In a vacuum pump's spindle, the upper bearing's outer ring must be kept down on its shoulder, and the greased bearing shielded from the gas above it. The bearing is 24 mm across, the cage within its outer ring reaches in to 16.4 mm across, and its inner ring turns at 50,000 rpm. Directly above the bearing the sleeve has an M28 × 1 thread, 6 mm deep, and the rotor's nose, 16 mm across, turns in the middle. The spring preload pushes the bearing away from this part, so the load is only that of tightening; it is undone when the bearings are changed. A year's need is 1,000.

The room above the bearing is 6 mm deep, so I make one ring do both jobs: an outside thread to clamp, and a close bore to seal. It is 5.5 mm high, which keeps it below the sleeve's end.

Nothing may rub at 50,000 rpm, so the seal is a plain gap. The bore is 16.5 mm, 0.25 mm clear of the nose all round and 5 mm long. At the bottom it opens to 21 mm for 0.5 mm. The ring therefore touches only the bearing's outer ring and stays off the inner ring and the balls.

Two blind holes of 2.5 mm on a 22 mm circle take a pin spanner, since no hexagon would fit. They stop 3 mm down, so they don't bypass the gap. The load is small, so free-cutting stainless steel 303, turned from bar, is strong enough. Thread locker holds it.

CAD program (FreeCAD, mm):

```python
"""Lock ring."""

import FreeCAD as App
import Part
from FreeCAD import Vector

WEB_BORE = 21
RING_THREAD = 28
RING_H = 5.5
RING_HOLES = 22
RING_HOLE_DEPTH = 3
RING_GAP = 0.25  # round the rotor's nose: a gap seal over the bearings
HUB_NOSE_D = 16
SPANNER_HOLE = 2.5
RING_BORE = HUB_NOSE_D + 2 * RING_GAP
LOCK_RING = ([(RING_THREAD, 0, 0.7), (RING_THREAD, RING_H, 0.7)], [(WEB_BORE, 0), (WEB_BORE, 0.5), (RING_BORE, 0.5), (RING_BORE, RING_H)])


def contours(outline):
    """The outside and the inside of a turned outline as (radius, z) points, with the chamfers cut."""
    outside, inside = outline
    loop = outside + inside[::-1]
    corners = [Vector(d / 2, z, 0) for d, z, *_ in loop]
    cut = []
    for i, (_, _, *size) in enumerate(loop):
        here, neighbours = corners[i], (corners[i - 1], corners[(i + 1) % len(loop)])
        ends = [here + (other - here).normalize() * size[0] for other in neighbours] if size else [here]
        cut.append([(end.x, end.y) for end in ends])
    return sum(cut[:len(outside)], []), sum(cut[len(outside):], [])[::-1]


def section(outline):
    """Half the section of a turned piece."""
    outside, inside = contours(outline)
    points = [Vector(r, 0, z) for r, z in outside + inside[::-1]]
    return Part.Face(Part.makePolygon(points + points[:1]))


ring = section(LOCK_RING).revolve(Vector(0, 0, 0), Vector(0, 0, 1), 360)
for x in (RING_HOLES / 2, -RING_HOLES / 2):
    ring = ring.cut(Part.makeCylinder(SPANNER_HOLE / 2, RING_HOLE_DEPTH, Vector(x, 0, RING_H - RING_HOLE_DEPTH)))

result = ring
Part.show(result)
```
